This is the lowest plate of a 640 g racing quadcopter; positions are x to the left and y aft of the craft's centre, in mm. It joins the front arms by M3 screws from below at (±22.25, -35) and (±22.25, 2), where 4 mm dowels enter it by 0.5 mm, and carries circuit boards on M3 screws from below at x = ±15.25, y = -18.75 and 11.75, two legs, each on two 2.9 mm tapping screws from above, at x = ±8.7, y = -27.3 and 32, and a bracket and a bridge screwed down from above with M3 at (±15, -34) and (0, -42.25). A 64 x 35 mm battery lies flat under it from y = -15 to 20, on a 2 mm rubber pad that leaves the screw heads free, held by a 12 mm strap and pulling down with 16 N at full thrust, and a hard landing pushes up on a leg with 200 N; 600 plates are needed a year.

The battery must lie flat over screw heads. Button heads, 1.65 mm high, would leave it only 0.35 mm of the pad's 2 mm, too little for a soft pack in a crash, so the arm and board screws are countersunk from below. An M3 countersink in a 3.2 mm hole is 1.76 mm deep. A 2 mm sheet would leave a 0.24 mm edge under it; 2.5 mm leaves 0.74 mm.

I rout the plate from 7075-T6. It is laid belly up, so that holes and countersinks come in one set-up. The battery's pull is no problem: 16 N in the middle of the 44.5 mm between the arm screws gives 178 N mm, which even a 10 mm wide strip carries at 17 MPa. That allows a window 29 mm wide in the middle. A landing on a leg loads the plate harder, and is to be tested.

The arm holes are 4.1 mm, to take the dowels. Bracket and bridge are screwed from above, so their 4.2 mm holes take press nuts. Two slots of 15 x 2.4 mm, at the battery's edges, pass the strap.

The model, in build123d:

```python
"""Bottom plate."""

from build123d import *

M3_CLEAR = 3.2
M3_SINK = 6.72
PRESS_NUT_HOLE = 4.2  # M3 press nut
DOWEL_HOLE = 4.1
BRIDGE_Y0 = 38
BRIDGE_Y1 = 46.5
BRIDGE_Y = (BRIDGE_Y0 + BRIDGE_Y1) / 2
FRAME_SCREW_X, FRAME_SCREW_Y = 22.25, (35, -2)  # in a rear arm; the front arms mirror them
BOTTOM_T = 2.5
TAIL_HALF, TAIL_END = 12.5, 46
BOTTOM_HALF = [(4, -46.5), (6.5, -43.5), (21, -43.5), (27.2, -38.5), (27.2, -32), (20, -27.5), (20, -7), (27.2, -2), (27.2, 6), (20.5, 16), (TAIL_HALF, 22.5), (TAIL_HALF, TAIL_END - 2), (TAIL_HALF - 2, TAIL_END)]
BOTTOM_WINDOW = [(14.5, -11), (14.5, 3.5), (9.5, 8.5), (9.5, 15.5)]  # one half
TAIL_HOLES, TAIL_HOLE_D = [(side * 8.5, y) for side in (1, -1) for y in (39.5, 42.8)], 2.2
NOSE_SCREW_X, NOSE_SCREW_Y = 15, -34
STACK_Y = -3.5
STACK_PITCH = 30.5
BATTERY_W = 35
BATTERY_FRONT = -15
BATTERY_BACK = BATTERY_FRONT + BATTERY_W
STRAP_W, STRAP_T, STRAP_PLAY = 12, 1.2, 0.6
FOOT_Y = (BATTERY_FRONT - STRAP_T - STRAP_PLAY, 42.5)  # the tail foot
FOOT_SCREW = (8.7, -10.5)


def outline(points, radius=0):
    """A closed polygon with all corners rounded."""
    with BuildSketch(mode=Mode.PRIVATE) as shape:
        Polygon(*points, align=None)
        if radius:
            fillet(shape.vertices(), radius)
    return shape.sketch


def both_sides(half):
    return half + [(-x, y) for x, y in reversed(half)]


def stack_holes(y=0):
    return [(i * STACK_PITCH / 2, y + k * STACK_PITCH / 2) for k in (-1, 1) for i in (1, -1)]


def frame_holes(end):
    """Of the front (-1) or the rear (1) arms."""
    return [(side * FRAME_SCREW_X, end * y) for side in (1, -1) for y in FRAME_SCREW_Y]


def foot_holes(y=0):
    return [(side * FOOT_SCREW[0], y + FOOT_SCREW[1]) for side in (1, -1)]


with BuildPart() as plate:
    with BuildSketch():
        add(outline(both_sides(BOTTOM_HALF), 2))
        add(outline(both_sides(BOTTOM_WINDOW), 2), mode=Mode.SUBTRACT)
        with Locations((0, BATTERY_FRONT - STRAP_T / 2), (0, BATTERY_BACK + STRAP_T / 2)):
            SlotOverall(STRAP_W + 3, STRAP_T + 2 * STRAP_PLAY, mode=Mode.SUBTRACT)
        with Locations((0, -BRIDGE_Y), (NOSE_SCREW_X, NOSE_SCREW_Y), (-NOSE_SCREW_X, NOSE_SCREW_Y)):
            Circle(PRESS_NUT_HOLE / 2, mode=Mode.SUBTRACT)
        with Locations(*foot_holes(FOOT_Y[0]), *foot_holes(FOOT_Y[1])):
            Circle(M3_CLEAR / 2, mode=Mode.SUBTRACT)
        with Locations(*TAIL_HOLES):
            Circle(TAIL_HOLE_D / 2, mode=Mode.SUBTRACT)
    extrude(amount=BOTTOM_T)
    for holes, d in ((stack_holes(STACK_Y), M3_CLEAR), (frame_holes(-1), DOWEL_HOLE)):
        with Locations(*[Pos(x, y) * Rot(180, 0, 0) for x, y in holes]):
            CounterSinkHole(d / 2, M3_SINK / 2, counter_sink_angle=90)  # flush under the battery

result = plate.part
```
